Four pin ends in an exoskeleton's knee need a retainer. The pins are 10 mm in diameter, with an M5 thread in the end.

At three of them, a link turns on the pin against a polymer thrust washer, 10.1 mm bore, 18 mm outside and 1 mm thick, rated at 80 MPa. The pin's end stands 0.05 mm proud of that washer. The retainer sits on the pin's end and keeps washer and link on. At the fourth, the pin's end lies 0.2 mm below the face of a link with a 10 mm bore, and the retainer bears on that face to draw the pin home.

When the clamped joint below slips, at some 40 N m, two pins 27.6 mm apart in height hold it as a couple, so one retainer may see an axial pull of about 1.5 kN. Eight a year, the same part in all four places.

One disc serves both jobs if it is wide enough to overlap the 10 mm pin or bore. At 16 mm it overlaps by 3 mm all round. On the thrust washer that is about 120 mm² of contact, so 1.5 kN gives 12 MPa on average, against the 80 allowed.

The disc is 3.5 mm thick. An M5 countersunk screw sinks 2.85 mm into it, which leaves a short straight land under the cone and keeps the head flush. Round the edge of the pin, where the pull would shear the disc, 2.9 mm of metal is left: 1,500/(π × 10 × 2.9) = 16 MPa.

It is turned, drilled and countersunk from 303 stainless bar and parted off in one set-up. 303 cuts cleanly and needs no plating. A 0.4 mm chamfer breaks the outer edge, and the face towards the washer stays flat.

The model, in OpenSCAD:

```openscad
// Knee pin cap.

$fn = 96;

LEAD = 0.4;  // chamfer of the outer edge
CLEAR = 5.5;  // clearance bore of an M5 screw
SUNK_HEAD = 2.24;  // ISO 10642 head, in thread diameters
KNEE_PIN_COLLAR = 16;
KNEE_CAP_T = 3.5;

m = 5;  // screw thread
d = KNEE_PIN_COLLAR;
t = KNEE_CAP_T;
eps = 0.01;

// Countersunk screw hole, down from the origin.
module sunk(m, depth) {
    head = SUNK_HEAD * m / 2;
    bore = CLEAR / 2;
    rotate_extrude()
        polygon([
            [0, eps],
            [0, -depth - eps],
            [bore, -depth - eps],
            [bore, bore - head],
            [head + eps, eps]
        ]);
}

module cap_blank(d, t) {
    rotate_extrude()
        polygon([
            [0, 0],
            [d / 2, 0],
            [d / 2, t - LEAD],
            [d / 2 - LEAD, t],
            [0, t]
        ]);
}

difference() {
    cap_blank(d, t);
    translate([0, 0, t]) sunk(m, t);
}
```
